Air pressure on one vane turns this shaft through 90 degrees, and the shaft drives an arm. Positions are from the middle of the cavity, along the axis.
- Cavity: 28 bore, 19 long. Rubber at least 1.3 thick will be bonded over the vane's edges and the hub's ends.
- A fixed seal rubs along the hub, which must be 12 across.
- O-rings of 7 bore at ±10.5; bearings 6 bore, 3 wide, inner faces at ±12.
- Front end at 34.5 with a 10 flat, rear end at -24.5 with a 7 flat. Both flats lie 2.5 from the axis, facing the vane's way; shaft 6 g6.
- Loads: 266 N sideways from the air; a stop blow of 2.3 N m, centred 9.4 off the axis on the vane; 28 N at 112.5 in front during that blow; 20 N axial.
- Filtered air, may be damp. Yearly need: 5,000.

The blade is what makes this shaft awkward. From bar it would need 25 mm stock for a 6 mm shaft, so it is investment cast with the blade on, then turned, hardened and ground. The blade bars a full turn at the hub, so the hub's far side, where the fixed seal rubs, is ground with the shaft rocking on its centres. Stainless 420 resists damp air and hardens, which the journals and the rubbed hub need.

The blade is 3 mm thick and 15.8 long. The blow puts 245 N on it, 3.4 mm from the hub, which bends its root to about 35 MPa. It ends at radius 12.4 mm, which leaves 1.6 mm for rubber at the bore and at each end wall; the 16.2 mm hub leaves 1.4.

Collars of 7 mm carry the O-rings and stop 0.04 mm short of each bearing, which gives the shaft its end play. In the front journal the 28 N load, 99 mm out, gives 132 MPa. Centres in both ends locate the shaft for machining.

CAD program (build123d, mm):

```python
"""Vane shaft."""

from math import radians, tan
from build123d import *

DRILL_POINT = 140
BODY_L = 29
HALF_L = BODY_L / 2  # from the cavity's middle to the body's front and rear faces
SEAM_CHAMFER = 0.2
BORE_L = 19
RING_BORE = 7
GLAND_L = 2
BACKUP_T = 0.5
END_PLAY = 0.04
BACKUP_Z = BORE_L / 2 + GLAND_L
BEARING_Z = BACKUP_Z + BACKUP_T
SHAFT_D = 5.99
REAR_SHAFT_L = 10
FRONT_SHAFT_L = 20
SHAFT_REAR_Z, SHAFT_FRONT_Z = -HALF_L - REAR_SHAFT_L, HALF_L + FRONT_SHAFT_L
SHAFT_CHAMFER = 0.5
CENTRE_D, CENTRE_ANGLE, CENTRE_PILOT_D, CENTRE_DEPTH = 2.2, 60, 1, 2.3
FLAT_X, REAR_FLAT_L, FRONT_FLAT_L = 2.5, 7, 10
COLLAR_D = RING_BORE
HUB_D, HUB_L = 12, 16.2
BLADE_R, BLADE_L, BLADE_T, BLADE_CORNER_R = 12.4, 15.8, 3, 0.8
DOWN = (Align.CENTER, Align.CENTER, Align.MAX)


def point_h(d, angle=DRILL_POINT):
    return d / 2 / tan(radians(angle / 2))


def half_section(*points):
    """The (r, z) outline of a round piece."""
    with BuildSketch(Plane.XZ) as outline:
        Polygon(*points, align=None)
    return outline.sketch


def drilled(d, depth, lead_in=0):
    """A blind hole down from z = 0 that ends in the drill's point."""
    mouth = [(d / 2 + lead_in, 0), (d / 2, -lead_in)] if lead_in else [(d / 2, 0)]
    with BuildPart() as hole:
        revolve(half_section((0, 0), *mouth, (d / 2, -depth), (0, -depth - point_h(d))), Axis.Z)
    return hole.part


def vane_blade():
    with BuildPart() as blade:
        with BuildSketch(Plane.XZ) as outline:
            Rectangle(BLADE_R, BLADE_L, align=(Align.MIN, Align.CENTER))
            fillet(outline.vertices().group_by(Axis.X)[-1], BLADE_CORNER_R)
        extrude(amount=BLADE_T / 2, both=True)
    return blade.part


def shaft_side(end):
    """The (r, z) corners of one side of the vane shaft, from its end in to the hub."""
    r, collar, shoulder = SHAFT_D / 2, COLLAR_D / 2, BEARING_Z - END_PLAY
    return [(r - SHAFT_CHAMFER, end), (r, end - SHAFT_CHAMFER), (r, shoulder), (collar - SEAM_CHAMFER, shoulder), (collar, shoulder - 2 * SEAM_CHAMFER),
            (collar, HUB_L / 2), (HUB_D / 2, HUB_L / 2)]


rear = [(r, -z) for r, z in shaft_side(-SHAFT_REAR_Z)]
with BuildPart() as shaft:
    revolve(half_section((0, SHAFT_FRONT_Z), *shaft_side(SHAFT_FRONT_Z), *rear[::-1], (0, SHAFT_REAR_Z)), Axis.Z)
    add(vane_blade())
    with Locations((FLAT_X, 0, SHAFT_FRONT_Z)):
        Box(SHAFT_D, SHAFT_D, FRONT_FLAT_L, align=(Align.MIN, Align.CENTER, Align.MAX), mode=Mode.SUBTRACT)
    with Locations((FLAT_X, 0, SHAFT_REAR_Z)):
        Box(SHAFT_D, SHAFT_D, REAR_FLAT_L, align=(Align.MIN, Align.CENTER, Align.MIN), mode=Mode.SUBTRACT)
    with Locations(Location((0, 0, SHAFT_FRONT_Z)), Location((0, 0, SHAFT_REAR_Z), (180, 0, 0))):
        add(drilled(CENTRE_PILOT_D, CENTRE_DEPTH), mode=Mode.SUBTRACT)
        Cone(0, CENTRE_D / 2, point_h(CENTRE_D, CENTRE_ANGLE), align=DOWN, mode=Mode.SUBTRACT)

result = shaft.part
```
